The tyre of a table-top toy robot must grip, stay on its rim without glue, and be replaceable by hand.

- Rim: 43 mm diameter and 9 mm wide, with a groove round its middle 0.8 mm deep, 3 mm wide at the floor and 3.6 mm at the mouth.
- The axle runs 26 mm above the table.
- Drive torque at stall is 0.1 N m, and the tyre must not creep round the rim.
- Radial load is about 2 N in normal driving and up to 25 N when a child leans on the robot.
- Surfaces are school tables and smooth floors.
- Quantity: 40,000 a year.

Staying on without glue takes stretch and a bead. The bore is 42 mm on a 43 mm rim, 2.4 per cent of stretch. With a section of about 4.55 × 9 mm and a rubber modulus near 3 MPa, the hoop pull is about 2.9 N, which presses on the rim with 2π × 2.9 = 18 N in all. Stall torque pulls with 0.1 / 0.0215 = 4.7 N, and even a friction of 0.5 holds 9 N.

The bead is 0.7 mm high and 0.1 mm narrower than the groove on each side. It drops in without bottoming and stops the tyre walking off sideways.

The axle height asks for 52 mm outside diameter on the rim. A tyre that has 52 mm before it is stretched grows to about 52.9 mm on the rim, and the axle then runs 0.4 mm too high. The free diameter is therefore 51.1 mm, which the stretch brings to 52 mm. The tread is smooth, for full contact on tables, with its edges rounded to 1.5 mm. Natural rubber is pressed in a mould that parts on the middle of the tread, where a groove 0.15 mm deep marks the joint. The outer shoulder carries 48 small notches.

CAD program (FreeCAD, mm):

```python
"""Tyre. Smooth tread with a seam round its middle, notched on the outer shoulder; a bead inside lies in the rim's groove."""

import FreeCAD as App
import Part
from FreeCAD import Vector

LEAD_IN = 0.3
TYRE_D, TYRE_W, TYRE_EDGE = 51.1, 9, 1.5  # free diameter; stretched on the rim it is 52
TYRE_NOTCHES, NOTCH_SIZE = 48, (1.8, 1.2, 0.7)
SEAM_W, SEAM_DEEP = 0.3, 0.15
RIM_D = 43
GROOVE_W, GROOVE_DEEP, TYRE_STRETCH = 3, 0.8, 1


def half_section(points):
    """A closed outline of (radius, z) points, to be revolved about z."""
    corners = [Vector(r, 0, z) for r, z in points]
    return Part.Face(Part.makePolygon(corners + corners[:1]))


tread, seat, half = TYRE_D / 2, (RIM_D - TYRE_STRETCH) / 2, TYRE_W / 2
bead, flank = seat - GROOVE_DEEP + 0.1, GROOVE_W / 2
seam = [(tread, -SEAM_W / 2), (tread - SEAM_DEEP, 0), (tread, SEAM_W / 2)]
section = half_section([(seat, -half), (tread, -half), *seam, (tread, half), (seat, half), (seat, flank + LEAD_IN - 0.1), (bead, flank - 0.1), (bead, 0.1 - flank), (seat, 0.1 - flank - LEAD_IN)])
long, wide, deep = NOTCH_SIZE

tyre = section.revolve(Vector(0, 0, 0), Vector(0, 0, 1), 360)
shoulders = [
    e for e in tyre.Edges
    if isinstance(e.Curve, Part.Circle)
    and abs(e.Curve.Radius - tread) < 1e-4
    and abs(abs(e.CenterOfMass.z) - half) < 1e-4
]
tyre = tyre.makeFillet(TYRE_EDGE, shoulders)

notch = Part.makeBox(2 * long, wide, deep, Vector(tread - long, -wide / 2, half - deep))
notches = [
    notch.rotated(Vector(0, 0, 0), Vector(0, 0, 1), (180 + 360 * i) / TYRE_NOTCHES)
    for i in range(TYRE_NOTCHES)
]
tyre = tyre.cut(notches)

result = tyre
Part.show(result)
```
